High on the back of a machine's sheet-metal column is a service window, 150 mm wide and 740 mm high, in a wall 1.2 mm thick. Close it with a cover that a fitter can take off with one key. Six M4 threads stand round the window, 90 mm to either side of its middle, at heights of -25, 370 and 765 mm from its lower edge. The wall is flat for 125 mm to each side of the middle. The cover carries no load and has only to keep powder out. Each of the 200 machines a year has one.

With the wall flat and the threads given, a flat sheet is enough. I take DC01, 1 mm thick, laser cut and powder coated. A folded rim would stiffen it, but six screws already hold it every 395 mm, and without bends the coated sheet lies close to the wall.

It measures 216 x 840 mm. That laps the window by 33 mm at the sides and 50 mm at the ends, enough to keep settling powder out without a gasket, and it stays on the flat of the wall. The screws sit 18 mm from the long edges and 25 mm from the ends. Their holes are 4.5 mm, which takes up small errors between the six threads. The corners have a radius of 3 mm, so that they don't catch a hand or a cloth.

The model, in CadQuery:

```python
"""Upper panel. z = 0 is its own lower edge, 50 mm below the window's, and x = 0 the face on the wall."""

import cadquery as cq

THIN = 1
CLEAR = {3: 3.4, 4: 4.5, 5: 5.5, 6: 6.6, 8: 9, 10: 11, 12: 13}  # ISO 273 clearance holes
PANEL_W = 216
PANEL_SCREW_Y = 90
PANEL_EDGE = 25
UPPER_PANEL = (2650, 840)


def both(half):
    return -half, half


def panel_screws(start, length):
    return [(y, start + z) for z in (PANEL_EDGE, length / 2, length - PANEL_EDGE) for y in both(PANEL_SCREW_Y)]


length = UPPER_PANEL[1]

result = (
    cq.Workplane("YZ")
    .center(0, length / 2)
    .rect(PANEL_W, length)
    .extrude(THIN)
    .edges("|X")
    .fillet(3)
    .cut(cq.Workplane("YZ").pushPoints(panel_screws(0, length)).circle(CLEAR[4] / 2).extrude(THIN))
)
```
